Two taper roller bearings in the eye of a robot arm's rod are clamped against each other with about 190 kN, and this piece keeps their inner rings apart so that they run with the right preload. The rings' inner faces are drawn 104.2 mm apart, on a Ø70 pin with a 1 mm chamfer on its end; between the bearings the eye has a rough Ø110 bore, but over the last 2 mm at each end the outer rings leave only Ø104. The pin is pushed through last, when nobody can reach inside, the space around is filled with grease, and 60 a year are needed.

All the clamping force passes through this ring, and its length sets the preload. It is turned from C45, 105.5 mm long, and its end is ground at assembly to suit the measured bearings. A ring as long as the drawn gap, 104.2 mm, would be too short to grind: real 30214 bearings, 26.25 mm wide with inner rings of 24, leave 104.5 mm between those rings, and up to 105.2 within their tolerances, so the clamping force would overload them. At 105.5 mm there is 0.3 to 1 mm to grind off. The ground end loses its chamfer, so it goes in away from the pin's entry.

Its ends are Ø81 outside and 70.25 inside. Ø86 would clear the outer rings by 9 mm all round, and leave only 98 MPa in the wall. But it would not clear the bearings' cages: beside a 30214's inner ring a spacer may be Ø81 at most. That gives 190 kN / 1,277 mm² = 149 MPa in the wall, and about 240 on the chamfered faces, which C45 bears, though with little to spare: normalised, in the bar over Ø100 that the collar needs, it yields above 275.

Left loose, an Ø81 ring would sag 11.5 mm onto the outer rings and block the pin. So a collar, Ø107 and 25.5 mm long, stands in the middle, where the bore is widest. It lets the ring sag only 1.5 mm, which the 1 mm chamfers on pin and spacer catch between them. They catch 2.1 mm at most, though, and a rough cast bore can come out 2 mm wider than drawn, which would make the sag 2.5 mm. So the rod's designer is asked to core the eye smaller, and to bore it to Ø110 between the bearings. The two thinner ends leave room for grease beside the bearings.

CAD program (CadQuery, mm):

```python
"""Rod spacer."""

import cadquery as cq

LEAD = 1  # lead-in chamfer of bores, spigots and shafts
WIDE_SLIP = 0.25

EYE_NEAR = -166
EYE_FAR = 14
B30214_BORE, B30214_WIDTH = 70, 26.25
ROD_SEAT_DEPTH = 40
CONE_SET_BACK = 0.08  # of a taper roller bearing's width: from its cup's back to its cone's face
ROD_SPACER_Y = EYE_NEAR + ROD_SEAT_DEPTH - CONE_SET_BACK * B30214_WIDTH
ROD_SPACER_STOCK = 1.3  # over the drawn gap: real bearings leave 0.3 to 1 more than that, and the rest is ground off
ROD_SPACER_L = EYE_FAR + EYE_NEAR - 2 * ROD_SPACER_Y + ROD_SPACER_STOCK  # as turned; the cap's screw clamps both cones on it; it is ground to suit at assembly, to set their preload


def make_rod_spacer():
    # its ends clear the bearings' cages; its collar centres it in the eye until the pin comes
    collar = (
        cq.Workplane("XY")
        .workplane(offset=40)
        .circle(107 / 2)
        .extrude(ROD_SPACER_L - 80)
        .edges("%CIRCLE")
        .chamfer(LEAD)
    )
    return (
        cq.Workplane("XY")
        .circle(81 / 2)
        .extrude(ROD_SPACER_L)
        .union(collar)
        .faces(">Z")
        .workplane()
        .hole(B30214_BORE + WIDE_SLIP)
        .faces("<Z or >Z")
        .edges()
        .chamfer(LEAD)
    )


result = make_rod_spacer()
```
